This plate is the inner wall of a tracked mower's track frame and carries the final drive; we need 120 a year. From the drive axis (x forward, z up), it takes a 140 mm pilot with eight M10 screws on a 164 mm circle under a 188 mm flange, M12 roller bolts at x 124, 334, 544 and 754, z −173, and two 100 × 60 mm support tubes centred at (236, −40) and (666, −54). It also backs an idler guide 88 mm high that ends near (963, −125), and meets a roof whose underside falls from (185, 37) to (827, −39). The track pulls with up to 9.5 kN in a plane 70 mm outside the plate's face, and its inner side wraps the drive axis at 104 mm radius and runs below at z −238, in mud and stones.

The pull acts well outside the plate, so bending sets the thickness. I use 20 mm S355: 9.5 kN × 80 mm to mid-plate is 760 N m, and the 237 mm high section at the first support tube sees 48 MPa.

It is one flat laser-cut blank, with the holes drilled in a jig so that drive and rollers line up. Being flat, it serves both sides of the machine. Round the drive the outline follows the 188 mm flange, which leaves 10 mm to the track's inner face. From there it runs tangentially into the full-height plate. The pilot hole is 140.4 mm. The top edge stops 0.2 mm under the roof for welding. At the second support tube this edge runs too low: the land above the tube falls from 10 mm to nothing, and the tube's rounded upper front corner stands 0.7 mm past the edge, so a fillet weld has no seat there. The roof bars a higher edge, so I ask the tube's designer to bevel the end of its 6 mm wall at 45°, through the full thickness, along its top and round that corner. There the tube is butt-welded to the plate, which reaches at least 5.3 mm beyond the bevel's root; the rest of its end takes a fillet weld. The lower edge passes 20 to 28 mm below the rollers' axes, and stays 37 mm or more above the track's lower run.

The part in FreeCAD (millimetres):

```python
"""Motor plate."""

import math
import FreeCAD as App
import Part
from FreeCAD import Vector

CLEAR = {3: 3.4, 4: 4.5, 5: 5.5, 6: 6.6, 8: 9, 10: 11, 12: 13.5, 14: 15.5, 16: 17.5, 20: 22}  # clearance holes
CARCASS = 22
LUG_HEIGHT = 20
SPROCKET_AT = (-386, 280)
DRIVE_PILOT = 140
DRIVE_SCREWS = 8
CASE_CIRCLE = 164
CASE_FLANGE = 188
ROLLER_D = 130
ROLLER_Z = CARCASS + LUG_HEIGHT + ROLLER_D / 2
ROLLERS_AT = [(-262 + 210 * k, ROLLER_Z) for k in range(4)]
FRAME_T = 6
MOTOR_PLATE_T = 20  # the peak pull of 9.5 kN, 80 from its middle, bends it with 50 MPa
FRAME_TOP = [(-201, 323), (441, 247)]
FRAME_BELOW = [(441, 228), (580, 228), (602, 200), (602, 112), (580, 98), (-284, 87), (-306, 100), (-299, 141), (-250, 180), (-208, 241)]


def ring(d, count, start=0):
    return [(d / 2 * math.cos(a), d / 2 * math.sin(a)) for a in (math.radians(start + 360 * k / count) for k in range(count))]


def outline(corners, y, r=0):
    """Gives the edges of an open path with round corners; a corner's third number is its own radius."""
    spots = [Vector(c[0], y, c[1]) for c in corners]
    radii = [c[2] if len(c) > 2 else r for c in corners]
    edges, last = [], spots[0]
    for before, corner, after, radius in zip(spots, spots[1:], spots[2:], radii[1:]):
        if not radius:
            edges.append(Part.LineSegment(last, corner).toShape())
            last = corner
            continue
        u, v = (before - corner).normalize(), (after - corner).normalize()
        half = u.getAngle(v) / 2
        leg = radius / math.tan(half)
        start, end = corner + u * leg, corner + v * leg
        middle = corner + (u + v).normalize() * (radius / math.sin(half) - radius)
        edges.append(Part.LineSegment(last, start).toShape())
        edges.append(Part.Arc(start, middle, end).toShape())
        last = end
    edges.append(Part.LineSegment(last, spots[-1]).toShape())
    return edges


def circles(spots, d):
    """Cylinders through the plate's thickness."""
    return [Part.makeCylinder(d / 2, MOTOR_PLATE_T, Vector(x, -MOTOR_PLATE_T / 2, z), Vector(0, 1, 0)) for x, z in spots]


def make_motor_plate():
    """It ends round the drive's flange, 10 inside the track. x and z are the machine's, with z = 0 on the ground, so the
    drive axis that the brief measures from is at SPROCKET_AT; y = 0 is the middle of the plate's thickness."""
    (cx, cz), r = SPROCKET_AT, CASE_FLANGE / 2
    y = -MOTOR_PLATE_T / 2
    top, below = [(u, v - FRAME_T - 0.2) for u, v in FRAME_TOP], [(u, v - 8) for u, v in FRAME_BELOW[4:7]]

    def tangent(point, way):
        dx, dz = point[0] - cx, point[1] - cz
        a = math.atan2(dz, dx) + way * math.acos(r / math.hypot(dx, dz))
        return (cx + r * math.cos(a), cz + r * math.sin(a), 0)

    first, last = tangent(top[0], 1), tangent(below[-1], -1)
    edges = outline([first, (*top[0], 0), (*top[1], 0), (*FRAME_BELOW[0], 0), *FRAME_BELOW[1:4], *below, last], y, 8)
    # round the drive's flange
    edges.append(Part.Arc(Vector(last[0], y, last[1]), Vector(cx - r, y, cz), Vector(first[0], y, first[1])).toShape())
    plate = Part.Face(Part.Wire(edges)).extrude(Vector(0, MOTOR_PLATE_T, 0))

    holes = circles(ROLLERS_AT, CLEAR[12])
    holes += circles([SPROCKET_AT], DRIVE_PILOT + 0.4)
    holes += circles([(cx + u, cz + v) for u, v in ring(CASE_CIRCLE, DRIVE_SCREWS, 22.5)], CLEAR[10])
    return plate.cut(holes)


result = make_motor_plate()
Part.show(result)
```
